Camera pods on an outdoor robot are aluminium tubes with a cap at each end. This part seals cap to tube.

- The tube's end is 80 × 94 mm, with 6 mm outside corners. Its walls are 5 mm thick on the long sides and 3 mm on the short ones.
- Each inside corner has a solid block, reaching 11 mm in from both outer faces, with an M3 thread. The threads stand on a 67 × 81 mm rectangle.
- One long side also has a rib in its middle, 24 mm wide. It needn't be sealed.
- The cap has a raised land, 6 mm across and 0.8 mm high, round each screw. The lands seat on the tube.
- Hose jets, sun, -20 to +55 °C. Caps come off for service.
- Four ends per robot, 600 a year; fitters shouldn't have to sort them.

The lands fix the gap at 0.8 mm, whatever the screws' torque. A flat sheet 1 mm thick is then squeezed by a fifth, enough to seal without pushing the rubber out of a 3 mm wall. Common sheet can be 0.2 mm thinner, though, and would then not be squeezed at all. So the sheet must measure 0.9 to 1.1 mm before it is cut, which gives a squeeze of 11 to 27%. EPDM stands sun and cold.

The gasket follows the tube's end and is cut from sheet. It keeps the corner blocks, which hold it in place, and has 6.4 mm holes there so that the lands pass through with 0.2 mm to spare all round. At least 1.3 mm of rubber remains between hole and inner edge.

I leave the rib out. The outline is then symmetrical both ways, so one gasket fits all four ends, either side up.

The part in build123d (millimetres):

```python
"""Pod gasket."""

from build123d import *

def grid_of(dx, dy, x=0, y=0):
    return [(x + i * dx / 2, y + j * dy / 2) for i, j in ((-1, -1), (1, -1), (1, 1), (-1, 1))]


POD = (98, 80, 94)
POD_WALL = 3
POD_SIDE = 5
POD_R = 6
GASKET_T = 1
POD_LAND_D = 6
POD_SCREWS = grid_of(67, 81)
POD_RIB = (11, 24)


def outline(points):
    """A flat face through (x, y) or (x, y, corner radius) points."""
    with BuildSketch(mode=Mode.PRIVATE) as sketch:
        with BuildLine():
            Polyline(*[p[:2] for p in points], close=True)
        make_face()
        for p in points:
            if len(p) > 2 and p[2]:
                fillet(sketch.vertices().sort_by_distance((p[0], p[1], 0))[0], p[2])
    face = sketch.sketch.face()
    return face if face.normal_at().Z > 0 else -face


def holes(points, d, z0, z1, plane=Plane.XY):
    """Plain holes along the plane's z."""
    add([Solid.make_cylinder(d / 2, abs(z1 - z0), Plane((x, y, min(z0, z1)))).moved(plane.location) for x, y in points], mode=Mode.SUBTRACT)


def layer(face, z0, z1, plane=Plane.XY, mode=Mode.ADD):
    """A flat face, extruded from z0 to z1 of the plane."""
    return extrude(plane.offset(z0) * face, amount=z1 - z0, dir=plane.z_dir, mode=mode)


def panel(width, height, r=0, at=(0, 0)):
    return outline([(x, y, r) for x, y in grid_of(width, height, *at)])


def pod_section(rib=False):
    """The extrusion: a rounded tube with a screw port in each corner; its rib is drawn only with rib=True, and the gasket leaves it out."""
    _, w, h = POD
    x, y, port = w / 2, h / 2, 11
    corner = [(x - POD_SIDE, y - port, 1), (x - port, y - port, 4), (x - port, y - POD_WALL, 1)]
    inside = [(a * u, b * v, r) for a, b, flip in ((1, 1, 1), (-1, 1, -1), (-1, -1, 1), (1, -1, -1)) for u, v, r in corner[::flip]]
    if rib:
        inside[6:6] = [(depth - x, side * POD_RIB[1] / 2, 1.5) for side, depth in ((1, POD_SIDE), (1, POD_RIB[0]), (-1, POD_RIB[0]),
                                                                                   (-1, POD_SIDE))]
    return Face(panel(w, h, POD_R).outer_wire(), [outline(inside).outer_wire()])


with BuildPart() as gasket:
    layer(pod_section(), 0, GASKET_T)
    holes(POD_SCREWS, POD_LAND_D + 0.4, 0, GASKET_T)

result = gasket.part
```
